It carries an exoskeleton's power unit; two a year. Datum: hip-turning axis, x forward, y left, z up.

Four M6 rubber mounts support it at z 139, x −215 and −345, y ±105. The units bolt to the back of a plane at x −185, shafts forward, at (y, z):

- engine, 4.8 kg: 45, 245; four M6, 58 square
- pump, 1.2 kg: −114, 192; M6, 60 square
- alternator, 0.8 kg: 45, 446; M4, 34 square
- valve block, 2.4 kg: −108, 272; oil tank, 1.5 kg full: −105, 372; M5 at y ±43 from each
- gas bottle, 0.5 kg: 120, 440; M8

Belts from the engine need 5 mm of take-up. The valve block's hoses leave forward, at y ±10 and ±30 from its middle, 14 below and 38 above. Belt guards (M4) and two electronics modules (M3) go in front, a cooler panel (M5) at x −375, with 2.5 kg that hangs behind it. The alternator's lead passes forward at y −22, z 406 and the engine governor's at y 136, z 209; six more leads go down behind the plane, at y −75 to −59. Room: 370 wide, up to z 495. Engine vibration.

All shafts point the same way, so one upright sheet can hold every unit and keep the belts in line. A second face is needed for the mounts and the cooler panel. That makes an L: an upright 320 mm wide, up to z 490, and a floor running back to x −385, with one bend of 6 mm inside radius. The units hang behind the upright, over the floor, so their weight falls between the two rows of mounts. The cooler hangs behind the rear row, but with it the whole still centres near x −290, between them.

5052-H32 bends without cracking. At 4 mm it also holds the M3 and M4 threads for modules and guards, so no nuts are needed behind the engine.

Laser cutting makes openings free of tooling. The pump has sideways slots and the alternator upright ones, for 5 mm of slack and 5 mm of take-up. Eight 15 mm holes pass the hose ends. Six windows in the upright, a large one in the floor and narrowed floor edges save weight. Two of the upright's windows and the floor's also pass the leads, and so must stay open.

The blank is cut flat and bent once, and the threads are tapped last.

The part in FreeCAD (millimetres):

```python
"""Engine frame."""

import math

import FreeCAD as App
import Part
from FreeCAD import Vector

DOWN = Vector(0, 0, -1)
AFT = Vector(-1, 0, 0)
CASE_MOUNT = (20, 30)
SHELF_AT = 120
SHELF_T = 4
RUBBER_MOUNTS, MOUNT_H = [(x, y) for x in (-215, -345) for y in (-105, 105)], 15
FRAME_T, FRAME_R, FRAME_FACE, FRAME_HALF, FRAME_TOP, FRAME_BACK = 4, 6, -185, 160, 490, -385
FRAME_UNDER = SHELF_AT + SHELF_T + MOUNT_H
FLOOR_HALF, WINDOW_R = 122, 12
FRAME_WINDOWS = [(96, 148, 162, 258), (-42, -8, 335, 478), (20, 70, 300, 405), (-134, -76, 342, 426), (112, 148, 372, 422), (-110, -80, 436, 478)]  # in the upright: from and to in y, then in z
ENGINE_AT, PUMP_AT, ALTERNATOR_AT = (45, 245), (-114, 192), (45, 446)
ENGINE_BOLTS, PUMP_BOLTS, ALTERNATOR_BOLTS = 29, 30, 17  # half the side of each square, whose screws lie outside the pulley
BELT_SLACK, BELT_TAKE_UP = 5, 5  # travel of pump and alternator in their slots
GUARD_SCREWS = {"Pump": ((-30, 158), (-42, 273)), "Alternator": ((-2, 312), (92, 420))}
SUPPLY_AT = (-108, 272)
LEG_ROW = -14
RETURN_ROW = 38
BOTTLE_AT = (120, 440)
TANK_AT = (-105, 372)
PANEL_SCREWS = [(-375, y) for y in (-72, 8, 88)]
POWER_OUTLETS, BLOCK_SCREWS = (-30, -10, 10, 30), 43
PELVIS_CASES = [(-95, 458), (122, 330)]


def window(corner, x, y, z, r):
    """A block through the sheet, with its corners rounded."""
    block = Part.makeBox(x, y, z, corner)
    return block.makeFillet(r, [e for e in block.Edges if abs(e.Length - FRAME_T) < 1e-6])


def slot(a, b, width):
    """A slot through the upright, between two points (y, z)."""
    a, b = Vector(FRAME_FACE, *a), Vector(FRAME_FACE, *b)
    cap = (b - a).normalize() * (width / 2)
    across = Vector(1, 0, 0).cross(cap)
    edges = [
        Part.LineSegment(a - across, b - across),
        Part.Arc(b - across, b + cap, b + across),
        Part.LineSegment(b + across, a + across),
        Part.Arc(a + across, a - cap, a - across),
    ]
    return Part.Face(Part.Wire([e.toShape() for e in edges])).extrude(Vector(FRAME_T, 0, 0))


def clear(at, way, d, depth):
    return Part.makeCylinder(d / 2, depth, at, way)


def tapped(at, way, d, depth):
    """A through thread at its nominal diameter, with a chamfered mouth."""
    chamfer = 0.3
    mouth = Part.makeCone(d / 2 + chamfer, d / 2, chamfer, at, way)
    return mouth.fuse(Part.makeCylinder(d / 2, depth - chamfer, at + way * chamfer, way))


def square(centre, half):
    return [(centre[0] + i * half, centre[1] + j * half) for i in (-1, 1) for j in (-1, 1)]


def engine_frame_holes():
    """In the upright: (y, z) and diameter."""
    holes = [(ENGINE_AT, 46), (PUMP_AT, 32), (ALTERNATOR_AT, 22)] + [(p, 6.6) for p in square(ENGINE_AT, ENGINE_BOLTS)]
    holes += [((y + s * BLOCK_SCREWS, z), 5.5) for y, z in (SUPPLY_AT, TANK_AT) for s in (-1, 1)] + [((SUPPLY_AT[0] + y, SUPPLY_AT[1] + z), 15) for y in POWER_OUTLETS for z in (LEG_ROW, RETURN_ROW)]
    return holes + [(BOTTLE_AT, 9)]


def belt_slots():
    """Pump and alternator slide away from the engine to tighten their belts: both ends and the width of each slot."""
    pump = [((y + BELT_SLACK, z), (y - BELT_TAKE_UP, z), 6.6) for y, z in square(PUMP_AT, PUMP_BOLTS)]
    return pump + [((y, z - BELT_SLACK), (y, z + BELT_TAKE_UP), 4.5) for y, z in square(ALTERNATOR_AT, ALTERNATOR_BOLTS)]


def pelvis_case_screws():
    (y0, z0), (y1, z1) = PELVIS_CASES
    return [(y0 + k * CASE_MOUNT[1], z0 + CASE_MOUNT[0]) for k in (-1, 1)] + [(y1 - CASE_MOUNT[0], z1 + k * CASE_MOUNT[1]) for k in (-1, 1)]


def bent_sheet():
    """The floor and the upright, before any cuts."""
    face, floor = FRAME_FACE, FRAME_UNDER
    outer = FRAME_R + FRAME_T
    bend_x, bend_z = face - FRAME_R, floor + outer

    def at(x, z):
        return Vector(x, -FRAME_HALF, z)

    def middle(r):
        return at(bend_x + r * math.sqrt(0.5), bend_z - r * math.sqrt(0.5))

    edges = [
        Part.LineSegment(at(FRAME_BACK, floor), at(bend_x, floor)),
        Part.Arc(at(bend_x, floor), middle(outer), at(face + FRAME_T, bend_z)),
        Part.LineSegment(at(face + FRAME_T, bend_z), at(face + FRAME_T, FRAME_TOP)),
        Part.LineSegment(at(face + FRAME_T, FRAME_TOP), at(face, FRAME_TOP)),
        Part.LineSegment(at(face, FRAME_TOP), at(face, bend_z)),
        Part.Arc(at(face, bend_z), middle(FRAME_R), at(bend_x, floor + FRAME_T)),
        Part.LineSegment(at(bend_x, floor + FRAME_T), at(FRAME_BACK, floor + FRAME_T)),
        Part.LineSegment(at(FRAME_BACK, floor + FRAME_T), at(FRAME_BACK, floor)),
    ]
    return Part.Face(Part.Wire([e.toShape() for e in edges])).extrude(Vector(0, 2 * FRAME_HALF, 0))


def flank(s):
    """What the floor leaves free on one side, s = -1 or 1."""
    face, floor = FRAME_FACE, FRAME_UNDER
    corners = [(FRAME_BACK, s * FLOOR_HALF), (face - 58, s * FLOOR_HALF), (face - 20, s * FRAME_HALF), (FRAME_BACK, s * FRAME_HALF)]
    points = [Vector(x, y, floor) for x, y in corners]
    block = Part.Face(Part.makePolygon(points + points[:1])).extrude(Vector(0, 0, FRAME_T))
    bend = points[1] + Vector(0, 0, FRAME_T / 2)
    return block.makeFillet(30, [e for e in block.Edges if e.CenterOfMass.distanceToPoint(bend) < 1e-3])


def make_engine_frame():
    """One bend: a floor on rubber mounts, and an upright with the engine and the hydraulics on its back."""
    face, floor = FRAME_FACE, FRAME_UNDER
    frame = bent_sheet()
    frame = frame.cut([window(Vector(-360, -80, floor), 148, 160, FRAME_T, 15), flank(-1), flank(1)])

    openings = [slot(*ends) for ends in belt_slots()]
    openings += [window(Vector(face, y0, z0), FRAME_T, y1 - y0, z1 - z0, WINDOW_R) for y0, y1, z0, z1 in FRAME_WINDOWS]
    frame = frame.cut(openings)

    holes = [clear(Vector(*p, floor + FRAME_T), DOWN, d, FRAME_T) for row, d in ((RUBBER_MOUNTS, 6.6), (PANEL_SCREWS, 5.5)) for p in row]
    holes += [clear(Vector(face + FRAME_T, *p), AFT, d, FRAME_T) for p, d in engine_frame_holes()]
    holes += [tapped(Vector(face + FRAME_T, *p), AFT, d, FRAME_T) for row, d in ((pelvis_case_screws(), 3), (sum(GUARD_SCREWS.values(), ()), 4)) for p in row]
    return frame.cut(holes).removeSplitter()


result = make_engine_frame()
Part.show(result)
```
